On each long side of a generator, a cover closes the gap between a side rail and the frame's rounded top corner, beside the fuel tank. Datum: the middle of the rail's top outer edge.
- Rail: flat top, with 6.6 mm holes 15 mm inward, at 70 and 210 mm to each side. Bolts can only come from below.
- Vent hose: a grommet in a 12 mm hole, 170 mm left of the middle seen from outside, 15 mm inward. One side uses it.
- Posts: facing sides 267 mm left and right of the middle. From 28 mm above the rail they bend inward; their centre line has a 56 mm radius and starts 3 mm inside the datum. The cover mustn't stand out past the 28 mm tubes.
- Tank: its rim is 38 mm inward at rail height.
- Hands press on the cover. Outdoors.
- The same part must serve both sides: 40,000 a year.

The cover follows the frame's corner: upright for 28 mm, then curved through 68 degrees. The outer face has a 59 mm radius about the same centre as the posts' bend, so it stays 11 mm inside their outer line. At 532 mm long it leaves 1 mm to each post.

A base flange 26 mm wide lies on the rail and ends 12 mm short of the tank's rim. Its four 8.7 mm holes take M6 clinch nuts, because the bolts come from below and the tank side is out of reach. The vent hole is in every panel, so one part turned round fits both sides.

The material is 1.5 mm DC01. An 8 mm lip turned in along the top stiffens the free edge and hides it from hands. A progressive die pierces the sheet and turns its flange and lip. A press then forms the curve over a punch, because the lip, only 7 mm beyond the curve, would foul a bending roll. Last, the panel is powder coated, with the nut seats masked.

The part in OpenSCAD (millimetres):

```openscad
// Curved panel.

$fn = 96;

TUBE_R = 56;
POST_H = 406;
WHEEL_R = 100;
LOW_Z = WHEEL_R;  // bottom tubes and axle
RAIL_Z = 402;
RAIL_W = 40;
RAIL_T = 2;
SIDE_RAIL_D = 26;
SIDE_LIFT = 1;
RAIL_TOP = RAIL_Z + RAIL_W / 2;
// the curved panels follow the frame's corners
SKIRT_T = 1.5;
SKIRT_L = 532;
SKIRT_SWEEP = 68;
SKIRT_LIP = 8;
SKIRT_BOLT_IN = 15;
SKIRT_BOLTS = [-210, -70, 70, 210];
VENT_X = 170;
VENT_HOLE = 12;
CLINCH_HOLE = 8.7;

BEND_STEPS = 48;  // facets per bend
eps = 0.01;

function inward(a) = [cos(a), -sin(a)];

function arc(centre, r, a, b) =
    [for (i = [0:BEND_STEPS]) centre - inward(a + (b - a) * i / BEND_STEPS) * r];

// Sheet bent clockwise along its middle line of [y, z], centred on x, with the inside radii given.
module folded(line, t, length, radii) {
    last = len(line) - 1;
    bends = len(radii);
    headings = [for (i = [0:last - 1]) let (d = line[i + 1] - line[i]) atan2(d.x, d.y)];
    centres = [
        for (i = [0:bends - 1])
            let (a = headings[i], b = headings[i + 1])
                line[i + 1] + inward((a + b) / 2) * ((radii[i] + t / 2) / cos((b - a) / 2))
    ];
    start = inward(headings[0]) * t / 2;
    end = inward(headings[last - 1]) * t / 2;

    section = [
        line[0] - start,
        for (i = [0:bends - 1])
            each arc(centres[i], radii[i] + t, headings[i], headings[i + 1]),
        line[last] - end,
        line[last] + end,
        for (i = [bends - 1:-1:0])
            each arc(centres[i], radii[i], headings[i + 1], headings[i]),
        line[0] + start
    ];

    rotate([90, 0, 90])
        linear_extrude(height = length, center = true)
            polygon(section);
}

function skirt_line() =
    let (
        r = SKIRT_RADII[1] + SKIRT_T / 2,
        reach = r * tan(SKIRT_SWEEP / 2),
        knee = [SKIRT_T / 2, LOW_Z + POST_H - TUBE_R - RAIL_TOP + reach],
        edge = knee + [sin(SKIRT_SWEEP), cos(SKIRT_SWEEP)] * (reach + 7),
        lip = edge + [cos(SKIRT_SWEEP), -sin(SKIRT_SWEEP)] * SKIRT_LIP
    )
    [[SIDE_RAIL_D, SKIRT_T / 2], [SKIRT_T / 2, SKIRT_T / 2], knee, edge, lip];

SKIRT_RADII = [SKIRT_T, TUBE_R + SIDE_LIFT + RAIL_T - SKIRT_T, SKIRT_T];

module clinch_holes() {
    for (x = SKIRT_BOLTS)
        translate([x, SKIRT_BOLT_IN, -eps])
            cylinder(d = CLINCH_HOLE, h = SKIRT_T + 2 * eps);
}

module vent_hole() {
    translate([-VENT_X, SKIRT_BOLT_IN, -eps])
        cylinder(d = VENT_HOLE, h = SKIRT_T + 2 * eps);
}

module panel() {
    difference() {
        folded(skirt_line(), SKIRT_T, SKIRT_L, SKIRT_RADII);
        clinch_holes();
        vent_hole();
    }
}

panel();
```
